Seal the ring lamps at the front and rear of our outdoor shopping robot. Each lamp's lens is a ring on a mean radius of 80 mm that stands against a flat 2.5 mm plastic wall. Its back has a recess 25 mm wide and 1 mm deep on the same radius, between two narrow lips that touch the wall. The LED board lies at the bottom of that recess.

From the lamp's centre, three 2.2 mm screws pass from the wall into the lens on the 80 mm radius, at 90°, 210° and 330°. The lamp's lead comes through an 8 mm hole at 270°. Rain runs down the wall, and the lamps warm up in use. The screws are small, so the seal must be soft. Two lamps a robot make 100 a year.

The seal has to fill a 1 mm gap between wall and lens without straining three small screws. Closed-cell foam does this: it is soft and soaks up no water. Flat sheet can be cut to shape without a mould.

I take 1.5 mm foam with acrylic adhesive on both faces. At the screws the lens's lips meet the wall, and it is squeezed by a third, to 1 mm, however hard the screws are tightened.

Between the screws the lips stand off. Even soft foam takes about 0.03 MPa to squeeze by a third: 360 N on 12,060 mm², or 120 N for each of the three spans. A strip of the wall 139 mm long, from screw to screw, and just as wide, would bow about 2 mm under that, even held fast at both ends (E = 2200 MPa). The foam has only 0.5 mm to give, so midway it is hardly squeezed, and with dry faces it would let rain past. The adhesive seals there without lasting pressure. Once the screws are in, lens and wall are pinched together by hand all along each span, so that it sticks to both. A lamp that is opened later needs a new gasket.

The ring is 24 wide, 136 inside and 184 outside, which leaves 0.5 mm to each lip so that no foam gets caught under it. It also presses the LED board into its bed. Three 2.7 mm holes pass the screws, and an 8 mm hole passes the lead.

CAD program (CadQuery, mm):

```python
"""Lamp gasket, adhesive on both faces. Squeezed by a third at the screws, where the lens's lips meet the shell."""

import math
import cadquery as cq

LAMP_R = 80
LAMP_SCREW_ANGLES = (90, 210, 330)
LAMP_LEAD_ANGLE = 270
LAMP_HOLE = 2.7
GASKET = (24, 1.5)


def polar(r, angle):
    return r * math.cos(math.radians(angle)), r * math.sin(math.radians(angle))


LAMP_HOLES, LAMP_LEAD = [polar(LAMP_R, a) for a in LAMP_SCREW_ANGLES], polar(LAMP_R, LAMP_LEAD_ANGLE)

wide, thick = GASKET
result = (
    cq.Workplane("XY")
    .circle(LAMP_R + wide / 2)
    .circle(LAMP_R - wide / 2)
    .pushPoints(LAMP_HOLES)
    .circle(LAMP_HOLE / 2)
    .pushPoints([LAMP_LEAD])
    .circle(8 / 2)
    .extrude(thick)
)
```
